The robot's mast is an aluminium box, 76 mm wide, between two covers. You have the rear one. Heights are from the floor, depths from the box's flat rear face.

The front cover's rim ends at that face. It is 242 mm wide at 519 mm height, 222 at 700, 190 at 1,050 and about 156 at the top, which is crowned: 1,429 in the middle and 7 less at the edges. It has bosses for 4.2 mm thread-forming screws (heads 8 mm) at x = ±58 mm and heights of 565, 830, 1,090 and 1,345; their ends lie 50 mm ahead of the face at the lowest and 34 at the highest. Small gate marks stand on its rims at 1,050.

A rail 76 mm wide is screwed to the box from 412 to 1,290. It lies on the cover, and only its 44 mm tongue reaches the box. A 56 mm square foot bolts to the box at 1,360. The box has M4 threads at x = ±17, 1,310 high. No screws may show from the front. 2,000 a year.

No screws at the front means they all go in from here, and the bosses they seek lie 34 to 50 mm ahead. So the cover is a flat 3 mm plate with eight deep wells, 53 mm at the foot and 37 mm near the top, counted from its back. Each has a 3 mm floor for the screw's head. At x = ±58 they pass beside the box.

The plate lies on the box. A 46 mm slot lets the rail's tongue through; it is open at the lower end, since the rail runs on below the cover. A 58 mm square window does the same for the foot. Rail and foot thus bear on metal, and the plastic carries no load. Two screws at 1,310 mm hold the cover before the front one goes on.

I mould it in ABS. The wells taper by 1 degree and all point the same way as the mould opens, so it needs no slides. Two shallow pockets on the inside give room for the front cover's gate marks.

The part in CadQuery (millimetres):

```python
"""Mast rear cover. z is the height from the floor, and the front is -y; the box's rear face lies at y = -201."""

import math
import cadquery as cq


def tan(degrees):
    return math.tan(math.radians(degrees))


def both_x(*points):
    """The points and their twins across the centre plane."""
    return [(side * p[0], *p[1:]) for p in points for side in (1, -1)]


NECK_Z = 518
WALL, SEAM = 3, 0.8  # wall of the covers, and the gap between them and the shell below, which ends at NECK_Z
DRAFT = 1.5
CLEAR = {3: 3.4, 4: 4.5, 5: 5.5, 6: 6.6, 8: 9}  # clearance holes, ISO 273
WELL_D = 15
NECK_R = 275
MAST_R = 6
MAST_BACK, MAST_TOP, MAST_CROWN = -198, 1429, 7
MAST_ROWS = [(NECK_Z + SEAM, 121, -275), (700, 111, -270), (1050, 95, -263), (1440, 78, -256)]  # height, half width, front
MAST_SCREWS = both_x(*[(58, z) for z in (565, 830, 1090, 1345)])
MAST_BOSS = 14
MAST_COVER_SCREWS = both_x((17, 1310))
MAST_GATES = both_x((MAST_ROWS[2][1] - WALL / 2, MAST_ROWS[2][0]))  # on the rims of the front cover
RAIL_TONGUE = 44
RAIL_Z = (412, 1290)
ARM_FOOT, ARM_Z = 56, 1360


def across(y):
    """The plane at y, drawn in x and z; its normal is -y."""
    return cq.Workplane("XZ", origin=(0, y, 0))


def block(x, y, z):
    """A box between the limits x, y and z."""
    return cq.Workplane(origin=(x[0], y[0], z[0])).box(x[1] - x[0], y[1] - y[0], z[1] - z[0], centered=False)


def peg(x, y, z, d, height, draft):
    """A round boss or hole that runs forward from y, d across there, narrowing by the draft; a negative height runs back."""
    end = d / 2 - abs(height) * tan(draft)
    way = cq.Vector(0, -math.copysign(1, height), 0)
    return cq.Solid.makeCone(d / 2, end, abs(height), cq.Vector(x, y, z), way)


def mast_front_at(x, z):
    """Where the outside of the front cover lies in y."""
    (z0, _, y0), (z1, _, y1) = next(pair for pair in zip(MAST_ROWS, MAST_ROWS[1:]) if z <= pair[1][0])
    return y0 + (y1 - y0) * (z - z0) / (z1 - z0) + NECK_R - math.sqrt(NECK_R**2 - x**2)


def mast():
    """The mast's body: a bowed front between flat flanks, under a crowned top. It runs on past the back."""
    back, wires = MAST_BACK + 6, []
    for z, half, front in MAST_ROWS:
        near, far = half + 6 * tan(DRAFT), half - 90 * tan(DRAFT)
        section = (
            cq.Sketch()
            .push([(0, front + NECK_R)])
            .circle(NECK_R)
            .reset()
            .polygon([(near, back), (-near, back), (-far, back - 96), (far, back - 96), (near, back)], mode="i")
            .reset()
            .vertices("<Y")
            .fillet(MAST_R)
            .reset()
        )
        wires.append(section.faces().val().outerWire().moved(cq.Location(cq.Vector(0, 0, z))))
    crown = MAST_ROWS[-1][1] ** 2 / (2 * MAST_CROWN)
    roof = peg(0, back + 1, MAST_TOP - crown, 2 * crown, 100, 1)
    above = block((-130, 130), (-290, back + 0.5), (MAST_TOP - 40, MAST_TOP + 40)).cut(roof)
    return cq.Workplane(obj=cq.Solid.makeLoft(wires)).cut(above)


def mast_boss_end(x, z):
    return round(mast_front_at(x, z) + WALL + MAST_BOSS)


inside = MAST_BACK - WALL
cover = mast().intersect(block((-130, 130), (inside, MAST_BACK), (0, 1500)))

for x, z in MAST_SCREWS:
    reach = MAST_BACK - mast_boss_end(x, z)
    cover = (
        cover.union(peg(x, MAST_BACK - 1, z, WELL_D + 2.5, reach - 1, 1))
        .cut(peg(x, MAST_BACK, z, WELL_D - 2.5, reach - WALL, 1))
        .cut(across(MAST_BACK).center(x, z).circle((CLEAR[4] + 0.3) / 2).extrude(reach))
    )

rail = (
    across(MAST_BACK)
    .center(0, (RAIL_Z[0] + RAIL_Z[1]) / 2)
    .rect(RAIL_TONGUE + 2, RAIL_Z[1] - RAIL_Z[0] + 4)
    .extrude(WALL)
    .edges("|Y")
    .fillet(1)
)
arm = (
    across(MAST_BACK)
    .center(0, ARM_Z)
    .rect(ARM_FOOT + 2, ARM_FOOT + 2)
    .extrude(WALL)
    .edges("|Y")
    .fillet(5)
)
cover = cover.cut(rail).cut(arm)
cover = cover.cut(across(MAST_BACK).pushPoints(MAST_COVER_SCREWS).circle((CLEAR[4] + 0.5) / 2).extrude(WALL))
for x, z in MAST_GATES:
    cover = cover.cut(peg(x, inside, z, 9, -0.6, 10))  # room for what is left of the front cover's gates

result = cover
```
